A satellite receiver stands on a short mast above a field robot. This is the upright between the mast's foot and the receiver. Heights are from its lower end.

- Foot: a sleeve with a 25 mm bore, 55 mm deep, and two M5 set screws at heights 16 and 44. Rain must not run down inside it.
- Receiver: seat at height 131.2, female 5/8-11 thread 17 mm deep. It is screwed home first; then the mast is turned until the receiver's socket points aft.
- A collar with a 25 mm bore, 22 mm high, sits directly under the seat.
- The receiver's 3 mm lead enters from aft above the sleeve, in a 12 mm split bush, and runs down inside.
- Someone may pull sideways with 200 N at the receiver's top, 83 mm above its seat.

Quantity: 200 a year, outdoors all season.

Nearly everything here is round about one axis, so the tube is turned from 6061-T6 bar and anodised. The outside is 24.95 mm, a sliding fit in sleeve and collar, and it can be turned to any angle before the set screws are tightened.

The receiver's thread is cut on the same piece, 15 mm long with its runout, so it stops short of the 17 mm hole's end. The runout groove is 12.5 mm across and is the weakest section: 200 x 83 / 192 mm³ = 86 MPa, a third of the alloy's yield.

A 14 mm bore is drilled from below for the lead and stops before the thread, so the top stays closed to rain. The lead's 12 mm side hole is at height 68, its edge 7 mm above the sleeve. At height 50 a groove 21.7 mm across holds an O-ring with 2 mm cord, pressed to 1.65 mm in the sleeve.

The side hole turns with the tube, and where the thread starts decides how it lies to the receiver's socket. Drilled at a fixed angle, it could be up to 180° away from aft once the socket is aft. So it is drilled to a mark: before anodising, screw the tube's own receiver home, mark the tube below the socket, take the receiver off and drill the 12 mm hole there, at height 68. The model shows it there, with the socket aft. Tube and receiver then stay a pair, and a new receiver needs a new tube drilled to it.

The model, in CadQuery:

```python
"""Mast tube."""

from math import radians, tan
import cadquery as cq

TOP_Z = 414
GASKET_T, GASKET_SQUEEZE = 1, 0.2
FOOT_Z = TOP_Z + GASKET_T - GASKET_SQUEEZE
MAST_D = 25
MAST_SEAT = 20
MAST_BORE = 14
RING_GROOVE = (21.7, 2.6)
RING_Z = 50
MAST_PORT, MAST_PORT_Z = 12, 68  # for the receiver's lead
RECEIVER_Z = 566
STUD_D = 15.875
STUD_L = 15


def turned(*steps):
    """Revolves a half section of (diameter, z) points about z."""
    section = cq.Workplane("XZ").polyline([(d / 2, z) for d, z in steps]).close()
    return section.revolve(360, (0, 0), (0, 1))


def drilled(d, depth):
    """A blind hole up from z = 0 that ends in the drill's point."""
    tip = d / 2 / tan(radians(59))
    return turned((0, 0), (d, 0), (d, depth), (0, depth + tip))


MAST_L = RECEIVER_Z - FOOT_Z - MAST_SEAT
MAST_BORE_L = MAST_L - 9
MAST_TUBE_OUTSIDE = [(MAST_D - 1.05, 0), (MAST_D - 0.05, 0.5), (MAST_D - 0.05, MAST_L), (12.5, MAST_L), (12.5, MAST_L + 4),
                     (STUD_D, MAST_L + 4), (STUD_D, MAST_L + STUD_L - 1.5), (STUD_D - 3, MAST_L + STUD_L)]

ring_groove = (
    cq.Workplane("XY", origin=(0, 0, RING_Z - RING_GROOVE[1] / 2))
    .circle(MAST_D / 2)
    .circle(RING_GROOVE[0] / 2)
    .extrude(RING_GROOVE[1])
)
# Drilled before anodising, to a mark below the socket of the tube's own receiver, screwed home
port = (
    cq.Workplane("YZ", origin=(-MAST_D / 2, 0, MAST_PORT_Z))
    .circle(MAST_PORT / 2)
    .extrude(MAST_D / 2)
)

tube = (
    turned((0, 0), *MAST_TUBE_OUTSIDE, (0, MAST_L + STUD_L))
    .cut(ring_groove)
    .cut(drilled(MAST_BORE, MAST_BORE_L))
    .cut(port)
)

result = tube
```
